One of two uprights in the top half of a camera mast. The camera measures positions, so it must not sway. Heights are from the post's foot.

- Foot: welded to a flange plate, 15.9 mm thick.
- Top: closed by a welded sheet at 2,121 mm.
- Cross members: welded to the inner side, centred at 1,024 and 2,034 mm. They are 152.4 mm deep and start 8 mm behind the post's front face.
- Front face: takes a welded bar 57 mm wide, from 1,174 mm up to the top. A boom with camera and lamps bolts to it, about 40 kg in all, reaching 1.2 m forward.
- Overall width across both posts is 620 mm.
- A knock of 100 N, fore and aft, may move the top by no more than 0.2 mm from the post's own bending.
- 80 posts a year.

Stiffness decides this part, and mainly fore and aft, where the boom pulls. Sideways, the cross members make the pair a frame.

So the tube is deep and narrow: 203.2 mm fore and aft, 76.2 mm wide, with 3.2 mm walls. Its second moment of area is 8.7 million mm⁴. With 50 N on each post, the top moves 50 × 2,121³ / (3 × 210,000 × 8.7 million) = 0.09 mm. A 76.2 mm square tube of the same wall would move about 0.95 mm.

The depth also gives the 152.4 mm cross members a flat side to be welded to, with room for a weld at both edges. The 76.2 mm front face leaves 9.5 mm on each side of the 57 mm bar. About 3 mm of that is flat before the corner rounds off, enough for a 3 mm fillet weld.

It is S235 tube, sawn square at both ends. Bar, cross members and flange are all welded on, so the post needs no holes.

The part in CadQuery (millimetres):

```python
"""Upper post."""

import cadquery as cq

POST = 76.2
POST_WALL = 3.2
FACE_T = 15.88
PANEL = 3.04
MAST_D = 203.2
MAST_JOINT = 2450
MAST_H = 4590


def tube(w, h, wall, length):
    """A sawn length of rectangular tube along z."""
    outer = cq.Workplane("XY").rect(w, h).extrude(length).edges("|Z").fillet(2 * wall)
    bore = (
        cq.Workplane("XY")
        .rect(w - 2 * wall, h - 2 * wall)
        .extrude(length)
        .edges("|Z")
        .fillet(wall)
    )
    return outer.cut(bore)


result = tube(POST, MAST_D, POST_WALL, MAST_H - MAST_JOINT - FACE_T - PANEL)
```
